This piece joins bearing block, motor and circuit board at the foot of a syringe pump. x is from the centre line, y back from the panel's front, z up from the underside.

- Panel: back face at y 3, lower edge at z 0.
- Bearing block on z 23.5, 59 wide, y 3 to 25, or to 27.2 behind the screw. From below: M4 screws at x ±15.5, y 7; 3 mm dowels at ±21, 7; M3 screws at ±20.3, 21.5.
- Bearing cap, 23.4 square, round the screw at y 15.5; it hangs to z 18.5.
- Motor, shaft down, flange on z 23.5, axis y 61: pilot 38.1 x 1.6, 4.5 holes on 47.14 square, M3 screws. It shifts 1.5 in all to tension the belt. 0.6 kg, 0.45 N m.
- Pulleys on both axes, 16 and 28 across, z 2 to 16.
- Board: inner face x 25, lower edge z 19.4, y 95 to 110; M3 at y 106.4, z 22.
- Depth limit y 130. 800 a year.

Bearing block and motor meet this piece on one plane, z 23.5. It is milled from 6061-T6 plate and anodised. Its deck is 12 mm thick, with two rear feet reaching down to z 0; with the panel's lower edge in front, they keep the pulleys 2 mm off the bench.

The belt runs in a channel milled from below, 24 mm wide and opening to 32 mm round the large pulley. A 5 mm roof remains under the motor, 3 mm below its pilot. In front the roof is cut away for the bearing cap.

M3 screws in the motor's 4.5 mm holes allow 1.5 mm of shift. The pilot's seat and the shaft opening are lengthened by the same amount, and the seat's 38.2 mm width keeps the motor on the centre line as it slides. Screw heads for motor and block are sunk from below.

A ridge at the rear rises to z 25.5, because the board's thread at z 22 would otherwise break out of the top. The side is rebated to z 19 for the board, with a round scallop for its washer.

CAD program (FreeCAD, mm):

```python
"""Base."""

import FreeCAD as App
import Part
from FreeCAD import Vector

LEAD = 0.3  # lead-in chamfer of bores and spigots
PITCH = {2: 0.4, 2.5: 0.45, 3: 0.5, 4: 0.7}
CLEAR = {2: 2.2, 2.5: 2.7, 3: 3.4, 4: 4.5}
COUNTERBORE = {2.5: 4.8, 3: 6, 4: 7.5}
DOWEL_D = 3
INNER_R = 2.5  # milled inside corners
PLATE_T = 3
MOTOR_HOLES = 47.14
MOTOR_Y = 61
BASE_W, BASE_BACK, BASE_LOW, BASE_TOP = 59, 116, 11.5, 23.5
FOOT_W, FOOT_FROM, RIDGE_TOP = 8, 99.5, 25.5
REBATE_FROM, REBATE_Z, SCALLOP_D = 91, 19, 8
BELT_WAY_W, BELT_WAY_TOP, PULLEY_ROOM_W, PULLEY_ROOM_FROM = 24, 18.5, 32, 46
CAP_WAY_BACK, CAP_WAY_R = 29.5, 6.1  # room for the bearing cap
PILOT_SEAT_W, PILOT_SEAT_DEPTH, TENSION_TRAVEL = 38.2, 2, 1.5
TIE_SCREWS = [(s * 15.5, 7) for s in (-1, 1)]  # M4 through base and bearing block into the upright plate that stands on the block
TIE_DOWELS = [(s * 21, 7) for s in (-1, 1)]
BLOCK_SCREWS = [(s * 20.3, 21.5) for s in (-1, 1)]
BLOCK_SCREW_SEAT = 17.7
MOTOR_SCREW_SEAT = 16.5
MOTOR_SCREWS = [(i * MOTOR_HOLES / 2, MOTOR_Y + j * MOTOR_HOLES / 2) for i in (-1, 1) for j in (-1, 1)]
UPRIGHT_W = 50
BOARD_X = UPRIGHT_W / 2
BOARD_SCREWS = [(8, 47.8), (8, 162.3), (106.4, 22)]
BOARD_REAR_TAP = 6.5


def at_height(points, z):
    return [Vector(x, y, z) for x, y in points]


def span(x0, x1, y0, y1):
    """Corners of a rectangle."""
    return [(x0, y0), (x1, y0), (x1, y1), (x0, y1)]


def drill(shape, points, out, d, depth, lead=0.0, point=False):
    """Holes from points on a face whose normal is out; flat bottomed unless they end in the drill's point."""
    into = out * -1
    for p in points:
        shape = shape.cut(Part.makeCylinder(d / 2, depth, p, into))
        if lead:
            shape = shape.cut(Part.makeCone(d / 2 + lead, d / 2, lead, p, into))
        if point:
            shape = shape.cut(Part.makeCone(d / 2, 0, 0.3 * d, p + into * depth, into))
    return shape


def core_depth(m, depth):
    return depth + 2 * PITCH[m]


def tap(shape, points, out, m, depth):
    shape = drill(shape, points, out, m, depth)
    return drill(shape, points, out, m - PITCH[m], core_depth(m, depth), point=True)


def mirrored(right):
    """A closed outline from its right half."""
    return right + [(-c[0], *c[1:]) for c in reversed(right)]


def raise_outline(corners, z0, z1):
    """A prism from (x, y) or (x, y, radius) corners."""
    points = [Vector(c[0], c[1], z0) for c in corners]
    solid = Part.Face(Part.makePolygon(points + points[:1])).extrude(Vector(0, 0, z1 - z0))
    for x, y, r in (c for c in corners if len(c) == 3):
        middle = Vector(x, y, (z0 + z1) / 2)
        solid = solid.makeFillet(r, [e for e in solid.Edges if e.CenterOfMass.distanceToPoint(middle) < 1e-4])
    return solid


def raise_slot(y0, y1, width, z0, z1):
    """A slot along y, its ends centred on y0 and y1."""
    r = width / 2
    a, b = Vector(r, y0, z0), Vector(r, y1, z0)
    c, d = Vector(-r, y1, z0), Vector(-r, y0, z0)
    outline = Part.Wire([
        Part.LineSegment(a, b).toShape(),
        Part.Arc(b, Vector(0, y1 + r, z0), c).toShape(),
        Part.LineSegment(c, d).toShape(),
        Part.Arc(d, Vector(0, y0 - r, z0), a).toShape(),
    ])
    return Part.Face(outline).extrude(Vector(0, 0, z1 - z0))


BASE_OUTLINE = span(-BASE_W / 2, BASE_W / 2, PLATE_T, BASE_BACK)
FEET = [span(x, x + FOOT_W, FOOT_FROM, BASE_BACK) for x in (-BASE_W / 2, BASE_W / 2 - FOOT_W)]
RIDGE = span(-BASE_W / 2, BOARD_X, FOOT_FROM, BASE_BACK)
REBATE = [(BOARD_X, REBATE_FROM, INNER_R), (BASE_W, REBATE_FROM), (BASE_W, 2 * BASE_BACK), (BOARD_X, 2 * BASE_BACK)]
CAP_WAY = mirrored([(BELT_WAY_W / 2, -BELT_WAY_W / 2), (BELT_WAY_W / 2, CAP_WAY_BACK, CAP_WAY_R)])
PULLEY_ROOM_TO = MOTOR_Y + TENSION_TRAVEL / 2

part = raise_outline(BASE_OUTLINE, BASE_LOW, BASE_TOP)
for foot in FEET:
    part = part.fuse(raise_outline(foot, 0, BASE_LOW))
part = part.fuse(raise_outline(RIDGE, BASE_TOP, RIDGE_TOP)).removeSplitter()
part = part.cut(raise_outline(REBATE, REBATE_Z, RIDGE_TOP))

# belt way, open to the front
part = part.cut(raise_outline(span(-BELT_WAY_W / 2, BELT_WAY_W / 2, -MOTOR_Y, MOTOR_Y), BASE_LOW, BELT_WAY_TOP))
part = part.cut(raise_slot(PULLEY_ROOM_FROM, PULLEY_ROOM_TO, PULLEY_ROOM_W, BASE_LOW, BELT_WAY_TOP))
part = part.removeSplitter()
part = part.cut(raise_outline(CAP_WAY, BELT_WAY_TOP, BASE_TOP))
for width, depth in ((PILOT_SEAT_W, PILOT_SEAT_DEPTH), (BELT_WAY_W, BASE_TOP - BELT_WAY_TOP)):
    # the motor slides to tension the belt
    part = part.cut(raise_slot(MOTOR_Y - TENSION_TRAVEL / 2, MOTOR_Y + TENSION_TRAVEL / 2, width, BASE_TOP - depth, BASE_TOP))

up = Vector(0, 0, 1)
right = Vector(1, 0, 0)
part = drill(part, at_height(TIE_SCREWS, BASE_TOP), up, CLEAR[4], BASE_TOP)
part = drill(part, at_height(TIE_DOWELS, BASE_TOP), up, DOWEL_D, BASE_TOP, LEAD)
part = drill(part, at_height(MOTOR_SCREWS + BLOCK_SCREWS, BASE_TOP), up, CLEAR[3], BASE_TOP)
part = drill(part, at_height(BLOCK_SCREWS, BLOCK_SCREW_SEAT), up, COUNTERBORE[3], BLOCK_SCREW_SEAT)
part = drill(part, at_height(MOTOR_SCREWS, MOTOR_SCREW_SEAT), up, COUNTERBORE[3], MOTOR_SCREW_SEAT)
part = drill(part, [Vector(BASE_W / 2, *BOARD_SCREWS[2])], right, SCALLOP_D, BASE_W / 2 - BOARD_X)
part = tap(part, [Vector(BOARD_X, *BOARD_SCREWS[2])], right, 3, BOARD_REAR_TAP)

result = part.removeSplitter()
Part.show(result)
```
